- The handle of a submersible probe, held in a wet hand. It joins the sensing stem in front to the cable cover behind and houses wiring between them.
- Datum: the rear face of a 30 mm collar. Plus is rearward.
- Stem: spigot 22.5 mm across at -11 mm, narrowing 0.6° a side, ending at 14.5 mm. It carries an O-ring 19.5 × 1.5 in a 20 mm groove at 6.5 mm.
- Collar: bore 26.3 mm from -9 to 0 mm. A finger on it runs back 34.5 mm, 9.2 mm wide at its root and 8.5 mm at its round tip, from 14.4 to 16.8 mm off the axis; its first 2.5 mm reach in to 13.3 mm.
- Circuit board 21 mm wide, as far as 27 mm. Cable anchor 16 mm across, from 73 mm on; it must pass through from the front.
- Cover: spigot 27.4 mm across at 92.5 mm, narrowing forward 0.6° a side, ending at 82 mm, needs a stop there. A rubber ring lies between 90 and 92.5 mm.
- Bending: 15.8 N m at the O-ring, rising to 25.7 N m at 72 mm if held only behind that.
- Must pass a 40 mm tube and not roll on a level bench.
- Water to 3 m, 0 to 50 °C; 2,000 yearly.

I start from the bore, since everything passes through it. The front socket follows the spigot's taper with 0.1 mm a side for epoxy. At the O-ring it is 22.3 mm, which squeezes the 1.5 mm cord by 22%. A 20° lead-in lets the ring enter uncut. Behind the socket the room widens from 22.4 to 25 mm, then steps out to the cover's seat, 8 mm deep with a flat shoulder.

Outside, 29 mm suits the hand and leaves 3.3 mm of wall behind the socket. The worst bending, 25.7 N m on 29 over 24.6 mm, is 22 MPa, which PC-ABS bears. The last 18 mm flare to 32 mm, which stops a wet hand slipping off and gives the rubber ring a face. Ribs 0.25 mm high, twelve on each of two opposite sides, add hold.

The collar's finger lies in a raised seat, 16.4 mm off the axis, which also hinders rolling. It is injection moulded: two halves form the outside, a slide the finger's channel, and two cores the drafted bore.

CAD program (build123d, mm):

```python
"""Grip."""

from math import radians, sqrt, tan
from build123d import *

DRAFT = 0.6  # on collar, finger and the moulded bores
SLOPE = tan(radians(DRAFT))
GLUE = 0.1
RAMP, RAMP_L = 0.75, 2  # the 20 degree lead-in of a bore that goes over an O-ring
GUARD_L = 88
COLLAR_L = 11
FINGER_L = 34.5
FINGER_W = 9.2
FINGER_UNDER, ROOT_L, FINGER_PLAY = 14.4, 2.5, 0.15
GRIP_Y = GUARD_L + COLLAR_L  # the grip's z = 0 on the probe's own y, which runs rearward from the probe's tip
GRIP_D, GRIP_L, REAR_D, FLARE_L = 29, 90, 32, 18
SEAT_L, SEAT_W, SEAT_TOP, SEAT_LEAN, SEAT_BLEND = 36, 11.2, 16.4, 10, 1.5
RIB_H, RIB_W, RIB_PITCH = 0.25, 1.2, 4
RIB_GROUPS = ((6.5, [12] * 7), (69.5, [14, 15, 16, 20, 27]))  # first rib's place, each rib's chord
NECK_D, NECK_L = 26, 8.7
ROOM_D, ROOM_END_D, SOCKET_END = 22.4, 25, 19
RING_GAP = 2.5
COVER_Y = GRIP_Y + GRIP_L + RING_GAP
COVER_SPIGOT_D = 27.4
COVER_LAP = 8
SPIGOT_D = 22.5
BASE = (Align.CENTER, Align.CENTER, Align.MIN)


def turned(*outline):
    """The solid that an outline of (diameter, z) sweeps about z; a third number rounds that corner."""
    with BuildPart() as part:
        with BuildSketch(Plane.XZ) as section:
            Polygon(*[(d / 2, z) for d, z, *_ in outline], align=None)
            for d, z, radius in (corner for corner in outline if len(corner) == 3):
                fillet(section.vertices().sort_by_distance((d / 2, z))[0], radius)
        revolve(axis=Axis.Z)
    return part.part


def drafted(d, length):
    """What a size has grown to after that length of draft on both sides."""
    return d + 2 * SLOPE * length


def spigot_d(y):
    """The stem's spigot tapers with the draft of the grip's socket."""
    return drafted(SPIGOT_D, GUARD_L - y)


def cover_spigot_d(y):
    return drafted(COVER_SPIGOT_D, y - COVER_Y)


def finger_plan(play=0):
    """The finger's outline in the plane XZ, from its root at z = 0 to its round tip."""
    half, tip = FINGER_W / 2 + play, drafted(FINGER_W, -FINGER_L) / 2 + play
    end = FINGER_L + 2 * play - tip
    with BuildSketch() as plan:
        with BuildLine():
            Polyline((-tip, end), (-half, 0), (half, 0), (tip, end))
            ThreePointArc((tip, end), (0, end + tip), (-tip, end))
        make_face()
    return Plane.XZ * plan.sketch


def grip_radius(z):
    t = max(0, 1 - (GRIP_L - z) / FLARE_L)
    return (GRIP_D + (REAR_D - GRIP_D) * t * t * (3 - 2 * t)) / 2


def grip_rib(z, chord):
    """A thin disc, set off the axis so that it stands RIB_H proud on +x and fades out at the ends of its chord."""
    skin = grip_radius(z)
    rise = skin + RIB_H - sqrt(skin**2 - chord**2 / 4)
    d = chord**2 / (4 * rise) + rise
    lean = grip_radius(z + RIB_W / 6) - grip_radius(z - RIB_W / 6)
    foot = d - 4 * RIB_H
    flank = RIB_W * 5 / 6
    return Pos(skin + RIB_H - d / 2, 0, z) * turned((0, -flank), (foot - 5 * lean, -flank), (d - lean, -RIB_W / 6), (d + lean, RIB_W / 6), (foot + 5 * lean, flank), (0, flank))


def finger_channel():
    """The room that the finger and its root take in the seat."""
    with BuildPart() as channel:
        extrude(Pos(0, FINGER_PLAY - FINGER_UNDER) * finger_plan(FINGER_PLAY), amount=REAR_D, dir=(0, -1, 0))
        with Locations((0, -FINGER_UNDER, 0)):
            Box(FINGER_W + 2 * FINGER_PLAY, 2 * ROOT_L, ROOT_L + 2 * FINGER_PLAY, align=BASE)
        Cylinder(NECK_D / 2, FINGER_L, align=BASE, mode=Mode.SUBTRACT)
    return channel.part


shoulder = GRIP_L - COVER_LAP
mouth, throat = (spigot_d(GRIP_Y + z) + 2 * GLUE for z in (RAMP_L - NECK_L, SOCKET_END))
seat, rim = (cover_spigot_d(GRIP_Y + z) + 2 * GLUE for z in (shoulder, GRIP_L))
with BuildPart() as grip:
    with BuildSketch(Plane.XZ):
        with BuildLine():
            flare = [(d / 2, GRIP_L - FLARE_L * k / 3) for k, d in enumerate((REAR_D, REAR_D, GRIP_D, GRIP_D))]
            Bezier(*flare)
            Polyline(flare[-1], (GRIP_D / 2, -NECK_L), (0, -NECK_L), (0, GRIP_L), flare[0])
        make_face()
    revolve(axis=Axis.Z)
    with BuildSketch(Plane.XZ.offset(SEAT_TOP)):
        SlotOverall(2 * SEAT_L, SEAT_W, rotation=90)
        split(bisect_by=Plane.XZ.offset(NECK_L / 2), keep=Keep.BOTTOM)
    extrude(amount=-6, taper=-SEAT_LEAN)
    fillet([e for e in grip.edges(Select.NEW) if e.center().Z > 0], SEAT_BLEND)
    add(turned((NECK_D, 0), (2 * REAR_D, 0), (2 * REAR_D, -NECK_L), (NECK_D, -NECK_L)), mode=Mode.SUBTRACT)
    fillet(grip.edges().filter_by_position(Axis.Z, -0.01, 0.01).sort_by(Axis.Y)[0], SEAT_BLEND)
    add(finger_channel(), mode=Mode.SUBTRACT)
    for first, chords in RIB_GROUPS:
        for k, chord in enumerate(chords):
            with PolarLocations(0, 2):  # the same ribs on -x
                add(grip_rib(first + k * RIB_PITCH, chord))
    add(turned((0, -NECK_L), (mouth + 2 * RAMP, -NECK_L), (mouth, RAMP_L - NECK_L), (throat, SOCKET_END), (ROOM_D, SOCKET_END),
               (ROOM_END_D, shoulder), (seat, shoulder), (rim, GRIP_L), (0, GRIP_L)), mode=Mode.SUBTRACT)

result = grip.part
```
